An encoder with its own bearings hangs on a motor's shaft. Something has to stop its body from turning, without forcing it when the shaft moves.

- Datum: the motor's rear face, z = 0, and the shaft's axis.
- Encoder side: two M3 threads at radius 17.5, at 90° and 270°, in pads at z 5.
- Motor side: two M3 threads at radius 32, at 0° and 180°, reached from behind, past a body of radius 26.
- Heat moves the shaft about 0.08 along the axis; small runout comes on top.
- Turning must be resisted firmly: one encoder pulse is 0.12°.
- The body's angle is trimmed by at least 4° each way at assembly, then locked.
- Clear a 14 shaft; stay inside a rim of radius 38.
- About 100 °C; 12,000 a year.

Stiff in rotation and soft along the axis is what a thin flat sheet does well. I take 0.3 mm stainless 301 in spring temper, blanked in one stroke and then bent.

A ring, 44 outside and 26 inside, bolts to the encoder at top and bottom. Two legs at its sides, a quarter turn from those screws, step down 5 to the motor's face. Axial movement bends the ring between screws and legs, while twist loads the sheet in its own plane.

Legs and feet are 18 wide. The feet end 36 from the axis, inside the rim, and their screws stand clear of the encoder body, so a driver reaches them from behind.

Each foot has a slot 8 long and 3.4 wide, across the radius. An M3 screw can move 2.5 each way at radius 32, which is 4.5° of trim. The inside bend radius is 1.2, four times the thickness, because spring-temper sheet cracks in tight bends.

The part in FreeCAD (millimetres):

```python
"""Encoder flexure. Stiff about the axis, soft along it. Its feet stand on z = 0, and their slots trim the phase by 4.5 degrees each way."""

from math import cos, radians, sin
import FreeCAD as App
import Part
from FreeCAD import Vector

FLANGE_T = 13.5
HOUSING_L = 70
SHIELD_T = 10.5
M3_HOLE = 3.4
ENCODER_AT = 100
ENCODER_PAD = 1
FLEXURE_T = 0.3
FLEXURE_BEND = 1.2
FLEXURE_RING = (44, 26)
FLEXURE_PCD = 35
FLEXURE_W = 18
FLEXURE_LEG = 24.5
FLEXURE_FOOT = 36
FLEXURE_SLOT = (32, 8)          # from the axis, long
SHIELD_AT = FLANGE_T + HOUSING_L
BACK_AT = SHIELD_AT + SHIELD_T
FLEXURE_RISE = ENCODER_AT - ENCODER_PAD - BACK_AT


def polar(r, angle):
    return r * cos(radians(angle)), r * sin(radians(angle))


def circle_of(diameter, count, start=0):
    return [polar(diameter / 2, start + 360 * k / count) for k in range(count)]


FOOT_SCREWS = circle_of(2 * FLEXURE_SLOT[0], 2)
FLEXURE_SCREWS = circle_of(FLEXURE_PCD, 2, 90)


def section(points):
    """A face in the XZ plane, through square corners (x, z) or (x, z, radius), to be extruded."""
    corners = [Vector(p[0], 0, p[1]) for p in points]
    ends = []
    for i, p in enumerate(points):
        corner = corners[i]
        radius = p[2] if len(p) > 2 else 0
        a = (corners[i - 1] - corner).normalize() * radius
        b = (corners[(i + 1) % len(points)] - corner).normalize() * radius
        ends.append((corner + a, corner + b))
    edges = []
    for i, p in enumerate(points):
        start, end = ends[i]
        edges.append(Part.LineSegment(ends[i - 1][1], start).toShape())
        if len(p) > 2:
            centre = start + end - corners[i]
            middle = centre + (corners[i] - centre).normalize() * p[2]
            edges.append(Part.Arc(start, middle, end).toShape())
    return Part.Face(Part.Wire(edges))


def slot(x, y, length, width, z, height):
    """A slot along y, centred on (x, y)."""
    w, h = width / 2, (length - width) / 2
    wire = Part.Wire([
        Part.Arc(Vector(x + w, y + h, z), Vector(x, y + h + w, z), Vector(x - w, y + h, z)).toShape(),
        Part.LineSegment(Vector(x - w, y + h, z), Vector(x - w, y - h, z)).toShape(),
        Part.Arc(Vector(x - w, y - h, z), Vector(x, y - h - w, z), Vector(x + w, y - h, z)).toShape(),
        Part.LineSegment(Vector(x + w, y - h, z), Vector(x + w, y + h, z)).toShape(),
    ])
    return Part.Face(wire).extrude(Vector(0, 0, height))


t, r, top = FLEXURE_T, FLEXURE_BEND, FLEXURE_RISE
half = [(FLEXURE_FOOT, 0), (FLEXURE_FOOT, t), (FLEXURE_LEG + t, t, r), (FLEXURE_LEG + t, top, r + t)]
under = [(FLEXURE_LEG, top - t, r), (FLEXURE_LEG, 0, r + t)]
mirrored = lambda points: [(-p[0], *p[1:]) for p in points[::-1]]
strip = section([*half, *mirrored(half), *mirrored(under), *under])
strip = strip.translated(Vector(0, -FLEXURE_RING[0], 0)).extrude(Vector(0, 2 * FLEXURE_RING[0], 0))

# The plan runs 1 mm past the strip, above and below
z, height = -1, top + 2
plan = Part.makeBox(2 * FLEXURE_FOOT, FLEXURE_W, height, Vector(-FLEXURE_FOOT, -FLEXURE_W / 2, z))
plan = plan.makeFillet(2, [e for e in plan.Edges if e.BoundBox.ZLength > height / 2])
plan = plan.fuse(Part.makeCylinder(FLEXURE_RING[0] / 2, height, Vector(0, 0, z))).removeSplitter()
plan = plan.cut(Part.makeCylinder(FLEXURE_RING[1] / 2, height, Vector(0, 0, z)))
for x, y in FLEXURE_SCREWS:
    plan = plan.cut(Part.makeCylinder(M3_HOLE / 2, height, Vector(x, y, z)))
for x, y in FOOT_SCREWS:
    plan = plan.cut(slot(x, y, FLEXURE_SLOT[1], M3_HOLE, z, height))

result = strip.common(plan).removeSplitter()
Part.show(result)
```
